When a nurse squeezes a lever on a pump's head, a square shaft turns 21 degrees. This part passes that turn on to a slider and ends the stroke. Positions are (back, up) from the shaft; depth is from the head's front face.

- Shaft: 5 mm square. A cross pin in it ends at depth 10.5; the lever's hub, drawn up by a screw, ends at 21.1.
- Slider: depth 10 to 14, its foot at height 0 between -33.5 and -26.5. It must rise 10 mm against up to 10 N.
- A fixed round post, about 6.5 mm, at (-1.2, 18.1) can serve as a stop.
- An optical sensor at (-25, -5.5), facing forward at depth 14.6, must see this part only at rest.
- The lever passes on up to 1 N m (20 N at 50 mm).
- 10,000 a year, dry.

Two arms on one hub do the work. The long one reaches to (-28, -3.2) with a 3 mm tip radius, so its tip rests 0.2 mm under the slider's foot. The arm's upper flank climbs toward the hub, which leaves 0.1 mm under the foot's edge at -26.5. Turned 21 degrees, it lifts the foot 10 mm. At rest its flank also lies before the sensor, and any lift moves it away.

The second arm, 17 mm long at 135 degrees, meets the fixed post at the end of the stroke. A full 1 N m puts 59 N there. On a section 6 x 3.5 mm, where the arm leaves the hub, that is about 32 N/mm², well within glass-filled nylon. The stop thus spares the slider.

The arms lie between depth 10.5 and 14. A boss of 11.2 mm runs on to 21.1, so pin, crank and lever are clamped in one stack. The square hole is 4.96 mm over the first 5 mm and grips the shaft without play; beyond that it is wider. It moulds with a plain parting.

The model, in build123d:

```python
"""Crank."""

from math import radians, tan
from build123d import *

DRAFT = 1
SQUARE = 5
HUB_D = 10
HEAD_T = 25
HEAD_WALL = 2.2
LEVER_IN = HEAD_T - HEAD_WALL - 1.5
LINK_W = 10
LINK_T = 4
CRANK_TIP, CRANK_R, LOBE_ARM, LOBE_ANGLE = (-28, -3.2), 3, 17, 135


def post(at, d, z0, z1, taper=DRAFT):
    """A round boss or cored hole, d across at z0, that narrows by its draft toward z1."""
    base, high = Plane((*at, z0), z_dir=(0, 0, z1 - z0)), abs(z1 - z0)
    return Solid.make_cone(d / 2, d / 2 - high * tan(radians(taper)), high, base) if taper else Solid.make_cylinder(d / 2, high, base)


def slab(sketch, z0, z1, taper=DRAFT):
    """The sketch at z0, drawn to z1 with draft."""
    base = Plane((0, 0, z0), z_dir=(0, 0, z1 - z0))
    with BuildPart() as part:
        extrude(sketch.moved(Pos(0, 0, z0)), abs(z1 - z0), dir=base.z_dir)
        if taper:
            draft(part.faces().filter_by(Plane.XY, reverse=True), base, taper)
    return part.part


def block(at, size, z0, z1, r=0.5, taper=DRAFT):
    with BuildSketch() as plan:
        with Locations(at):
            RectangleRounded(*size, r) if r else Rectangle(*size)
    return slab(plan.sketch, z0, z1, taper)


lobe = Vector(LOBE_ARM, 0).rotate(Axis.Z, LOBE_ANGLE)
with BuildSketch() as plan:
    for start, end in (((0, -1.5), CRANK_TIP), ((0, 0), (lobe.X, lobe.Y))):
        SlotArc(Edge.make_line(start, end), 2 * CRANK_R)
    Circle(HUB_D / 2 + 0.7)
with BuildPart() as crank:
    add(slab(plan.sketch, LINK_W + 0.5, LINK_W + LINK_T, 0.6))
    add(post((0, 0), HUB_D + 1.2, LINK_W + LINK_T, LEVER_IN - 0.2, 0.6))
    add([block((0, 0), (SQUARE - 0.04,) * 2, LINK_W, LINK_W + 5.5, 0, 0), block((0, 0), (SQUARE + 0.1,) * 2, LINK_W + 5.5, HEAD_T, 0, -0.6)], mode=Mode.SUBTRACT)

result = crank.part
```
